Four of these carry the motors of a folding quadcopter, 1,200 a year; all sizes count from the pivot, a 3 mm pin across a fork 12.4 mm wide. The motor, 27.9 mm across with M3 holes on 16 and 19 mm and a shaft clip under its base, has its axis 78.5 mm outboard and pulls up with 7 N, or down with 37 N in a hard landing; a deck 3.5 mm below the pivot, reaching inboard from 4.3 mm, must stop the arm level against the upward pull. Lock bolts slide in 3.7 mm above the pivot, 3.8 to 10.4 mm inboard, a sprung 5 mm ball presses outward from a seat 11.9 mm inboard and must hold the arm open, three 1.7 mm leads run along the top, and the arm folds down 89° into a slot 15 mm wide with a 32 mm round end, outdoors and by hand.

The motor's pull bends a section 12 mm wide and 7.5 mm high. The leads lie in a trough 1.75 mm deep, and where it reaches full depth, 8 mm out, 7 N x 70.5 mm gives about 6 MPa; the landing's 37 N gives some 33 MPa, which is to be tested. The arm is ABS, filament-printed solid on its flat underside, so this stress runs along the layers. The pivot is drilled afterwards to 3.1 mm.

The tail keeps the full 12 mm of width and bears on the deck as far as 9.9 mm inboard, which keeps the force there to 56 N. It is rounded to 11.5 mm about the pivot, so that it swings past the ball's seat. A notch with a 35° flank lets the ball push the open arm onto its stop. The top is 0.5 mm lower where the bolts pass, which leaves them 0.2 mm.

The motor pad is 29 mm across and 4 mm thick, with 3.4 mm holes and an 8 mm relief for the shaft's clip.

The model, in CadQuery:

```python
"""Arm. About its pivot: x outward, z up. It keeps its full width to the end of its tail."""

import math
import cadquery as cq

LEAD_IN = 0.5
M3_CLEAR = 3.4
MOTOR_R = 107.5
HINGE_R = 29
ARM_L = MOTOR_R - HINGE_R
ARM_W, ARM_UNDER, ARM_OVER, ARM_EDGE = 12, 3.5, 4, 1
MOTOR_PAD_D, MOTOR_PAD_T, CLIP_RELIEF_D = 29, 4, 8
MOTOR_Z = MOTOR_PAD_T - ARM_UNDER
MOTOR_HOLES = ((9.5, 45), (8, 135), (9.5, 225), (8, 315))  # the 16 x 19 M3 cross of a 22xx motor
TAIL_R, TAIL_STEP = 11.5, 2
PIVOT_HOLE = 3.1
TROUGH_W = 5.6
TROUGH_Z = 2.25
TROUGH_RAMP = (4, 8)
BALL_D = 5
STROKE = 1.6
TRACK_R, BALL_PRESSED = TAIL_R + 0.4, 0.3
BALL_AT = TRACK_R - STROKE + BALL_PRESSED + BALL_D / 2
FLANK, NOTCH_PAST, NOSE_AT = 35, 0.3, 9.9


def polar(r, angle):
    return (r * math.cos(math.radians(angle)), r * math.sin(math.radians(angle)))


flank = math.radians(FLANK)
arm = (
    cq.Workplane("XY", origin=(-TAIL_R, 0, -ARM_UNDER))
    .box(TAIL_R + ARM_L - 11, ARM_W, ARM_UNDER + ARM_OVER, centered=(False, True, False))
    .edges("|X and >Z")
    .fillet(ARM_EDGE)
    .edges("|X and <Z")
    .chamfer(LEAD_IN)
)

# Motor pad
pad = (
    cq.Workplane("XY", origin=(ARM_L, 0, -ARM_UNDER))
    .circle(MOTOR_PAD_D / 2)
    .extrude(MOTOR_PAD_T)
    .faces(">Z")
    .workplane()
    .hole(CLIP_RELIEF_D)
    .pushPoints([polar(r, a) for r, a in MOTOR_HOLES])
    .hole(M3_CLEAR)
)
motor_space = (
    cq.Workplane("XY", origin=(ARM_L, 0, MOTOR_Z))
    .circle(MOTOR_PAD_D / 2)
    .extrude(ARM_OVER - MOTOR_Z)
)
arm = arm.cut(motor_space).union(pad)

# Tail: round about the pivot, lower where bolt and leads pass, with a nose that the ball climbs into its notch
apex = (BALL_D / 2 / math.cos(flank) + NOTCH_PAST * math.tan(flank) - BALL_AT, NOTCH_PAST)
top, bottom = polar(TAIL_R, 135), polar(TAIL_R, 225)
tail_round = (
    cq.Workplane("XZ")
    .moveTo(*top)
    .threePointArc((-TAIL_R, 0), bottom)
    .lineTo(-TAIL_R - 1, bottom[1])
    .lineTo(-TAIL_R - 1, top[1])
    .close()
    .extrude(ARM_W / 2, both=True)
)
tail_step = (
    cq.Workplane("XZ")
    .polyline([(-TAIL_R, ARM_UNDER), (-TAIL_STEP - 1.5, ARM_UNDER), (-TAIL_STEP, ARM_OVER), (-TAIL_R, ARM_OVER)])
    .close()
    .extrude(ARM_W / 2, both=True)
)
notch = (
    cq.Workplane("XZ")
    .moveTo(*apex)
    .polarLine(3, 90 + FLANK)
    .vLine(-2 * 3 * math.cos(flank))
    .close()
    .extrude(ARM_W / 2, both=True)
)
nose = (
    cq.Workplane("XZ")
    .moveTo(-NOSE_AT, -ARM_UNDER)
    .polarLine(3, 135)
    .lineTo(-TAIL_R - 1, -ARM_UNDER)
    .close()
    .extrude(ARM_W / 2, both=True)
)
pivot = cq.Workplane("XZ").circle(PIVOT_HOLE / 2).extrude(ARM_W / 2, both=True)
arm = arm.cut(tail_round).cut(tail_step).cut(notch).cut(nose).cut(pivot)

# Trough for the motor leads
trough = (
    cq.Workplane("XZ")
    .polyline([(TROUGH_RAMP[0], ARM_OVER), (TROUGH_RAMP[1], TROUGH_Z), (ARM_L, TROUGH_Z), (ARM_L, ARM_OVER)])
    .close()
    .extrude(TROUGH_W / 2, both=True)
)

result = arm.cut(trough)
```
